- Low cross member between the rear legs of a vibration isolation table's stand; it carries the two rear casters.
- The legs' facing sides are 1,600 mm apart and 100 mm wide. The member sits centred on them, its underside 15 mm above the legs' lower ends.
- A 100 mm square caster plate is welded under it 710 mm to each side of the middle. Each wheel touches the floor 30 mm from its swivel axis, in any direction.
- Rolling load: the empty table weighs 441 kg, and the rear casters carry 325/775 of it, 1.81 kN together. On a door sill one caster may take all of that.
- People will step on it: 1,000 N anywhere.
- The finished frame goes through a baking oven.
- One per table, 150 a year.

A foot in the middle is the worst load here, not the casters. I use S235 rectangular tube laid flat, 50 mm wide and 30 mm high with 3 mm walls, sawn to 1,600 mm. With its ends taken as free to turn, 1,000 N at mid-span gives 1,000 x 1,600/4/3,560 = 112 MPa, less than half of the steel's 235 MPa yield. That allows for the vent hole.

The casters sit only 90 mm from the legs, which keeps their bending low: 1,814 x 120 x 1,480/1,600/3,800 = 53 MPa with one wheel taking everything, turned toward the middle.

That wheel also twists the rail, because it touches the floor 30 mm off its swivel axis. A closed tube resists this well: 1,814 x 30/(2 x 1,250 x 3) = 7 MPa.

Welding to the legs closes both ends. A 4 mm hole in the middle of the underside lets hot air out during welding and powder coating.

CAD program (OpenSCAD, mm):

```openscad
// Caster rail.

$fn = 96;

LEG_X = 850;
LEG = 100;
// the tube lies flat: RAIL is its width, CASTER_RAIL_H its height
RAIL = 50;
RAIL_R = 6;
CASTER_RAIL_H = 30;
RAIL_WALL = 3;
VENT_D = 4;
LONG_RAIL_L = 2 * LEG_X - LEG;

length = LONG_RAIL_L;
height = CASTER_RAIL_H;
eps = 0.01;

module rounded_rectangle(w, h, r) {
    offset(r = r)
        square([w - 2 * r, h - 2 * r], center = true);
}

module tube() {
    difference() {
        rotate([90, 0, 90])
            linear_extrude(height = length, center = true)
                difference() {
                    rounded_rectangle(RAIL, height, RAIL_R);
                    rounded_rectangle(RAIL - 2 * RAIL_WALL, height - 2 * RAIL_WALL, RAIL_R - RAIL_WALL);
                }
        // vent through the underside
        translate([0, 0, -height / 2 - eps])
            cylinder(d = VENT_D, h = RAIL_WALL + 2 * eps);
    }
}

tube();
```
